- 2,000 a year, for a tracked mower that works in mud.
- The piece is the fixed stop for a track-tensioning screw. It stands on the flat outer face of the steel beam that carries the wheels.
- The screw is an M8 stud parallel to the beam, its centre 15 mm off the face. A nut on each side of the stop sets and locks it.
- The stop's near face is 100 mm from the end axle's middle position.
- The track's outer edge is 25 mm from the beam's face, and nothing may stand beyond it.
- Allow 1,000 N along the stud while the track is being tensioned.

The stud pushes 15 mm above the beam, so the stop works as a short cantilever and is weakest at its foot. A 30 mm wide plate of 4 mm S235 has a section modulus of 30 × 4² / 6 = 80 mm³. At 1,000 N × 15 mm that gives 188 MPa, under the 235 MPa yield.

It is a flat laser-cut blank with one straight edge for welding to the beam. Height is 24 mm, which keeps it 1 mm inside the track's edge. The two outer corners have 5 mm radii.

The 9 mm hole lets the stud move freely, and both nuts find a flat seat around it. Powder coating follows welding.

The part in FreeCAD (millimetres):

```python
"""Tension lug. Stands on the beam along its edge x = 0."""

import FreeCAD as App
import Part
from FreeCAD import Vector

CLEAR = {3: 3.4, 4: 4.5, 5: 5.5, 6: 6.6, 8: 9, 10: 11, 12: 13}  # clearance holes
LUG_T = 4
LUG_W = 24
STUD_OUT = 15

lug = Part.makeBox(LUG_W, 30, LUG_T, Vector(0, -15, 0))
corners = [
    e for e in lug.Edges
    if abs(e.CenterOfMass.x - LUG_W) < 1e-6 and abs(abs(e.CenterOfMass.y) - 15) < 1e-6
]
lug = lug.makeFillet(5, corners)
lug = lug.cut(Part.makeCylinder(CLEAR[8] / 2, LUG_T + 2, Vector(STUD_OUT, 0, -1)))

result = lug
Part.show(result)
```
